A servo motor in a robot's shoulder drives the joint through a toothed belt. This part holds the motor and lets the belt be tightened. Datum: the motor's axis (x forward, y up) and the ledge in the casting on which the part rests.

- Motor: 2.4 kg, flange 60 mm square, pilot 50 mm, M4 threads at (±24.75, ±24.75). It hangs behind the part, in an opening of the casting.
- The ledge lies only in front of that opening and above it, up to 50 mm from the axis.
- The belt leaves at 58.4° above forward. It pulls with 150 N, and 450 N at peak.
- The motor must move 1.5 mm each way along the belt.
- The belt's near edge runs 8.8 mm in front of the ledge. Its two strands lie 16 mm either side of the line between the pulleys, with the motor's upper front thread between them.
- 12 a year.

The belt limits the thickness. A screw in the motor's upper front thread has a head 4 mm high, close beside a strand. On a 4 mm plate it ends at 8 mm, 0.8 behind the belt's edge; on a 5 mm plate it would stand between the strands, less than 2 mm from the belt's teeth. I choose steel, since it is the stiffest cheap sheet at that thickness, cut by laser and zinc plated.

Where the casting has a ledge, the square plate grows ears: two in front at x = 42 and one above at y = 42. Each has a slot for an M4 screw, 3 mm longer than it is wide and parallel to the belt, so the motor moves 1.5 mm each way without turning. Once tight, the three screws hold the pull by friction.

The middle hole is 50.3 mm and centres the motor on its pilot. Four plain 4.5 mm holes take its screws.

The part in CadQuery (millimetres):

```python
"""J2 motor plate. Lies with its upper face toward the motor."""

import math
import cadquery as cq

CLEAR = {2: 2.4, 3: 3.4, 4: 4.5, 5: 5.5, 6: 6.6, 8: 9, 10: 11}
TENSION = 1.5  # a motor plate's travel each way in its slots, and the room all round it

# servo
FRAME = 60
PILOT = 50
PCD = 70
M = 4

SLOPE = 238.4  # of the belt
PLATE = 4
EARS = ((42, -16), (42, 12), (-8, 42))


def polar(radius, degrees):
    return radius * math.cos(math.radians(degrees)), radius * math.sin(math.radians(degrees))


def outline(circles):
    """The closed wire of the tangents round the circles."""
    normals = [
        math.degrees(math.atan2(b[1] - a[1], b[0] - a[0]) - math.acos((a[2] - b[2]) / math.dist(a[:2], b[:2])))
        for a, b in zip(circles, [*circles[1:], circles[0]])
    ]

    def on(circle, angle):
        x, y = polar(circle[2], angle)
        return circle[0] + x, circle[1] + y

    wire = cq.Workplane("XY").moveTo(*on(circles[0], normals[-1]))
    for k, circle in enumerate(circles):
        start, end = normals[k - 1], normals[k]
        sweep = (end - start) % 360
        wire = wire.threePointArc(on(circle, start + sweep / 2), on(circle, end))
        wire = wire.lineTo(*on(circles[(k + 1) % len(circles)], end))
    return wire.close()


def plate_outline():
    r = FRAME / 12
    c = FRAME / 2 - r
    ears = [(x, y, 1.75 * M) for x, y in EARS]
    return [(-c, -c, r), (c, -c, r), *ears, (-c, c, r)]


plate = (
    outline(plate_outline())
    .extrude(PLATE)
    .faces(">Z")
    .workplane(origin=(0, 0, 0))
    .pushPoints([(0, 0)])
    .hole(PILOT + 0.3)
    .pushPoints(EARS)
    .slot2D(2 * TENSION + CLEAR[M], CLEAR[M], SLOPE)
    .cutThruAll()
    .polarArray(PCD / 2, 45, 360, 4)
    .hole(CLEAR[M])
)

result = plate
```
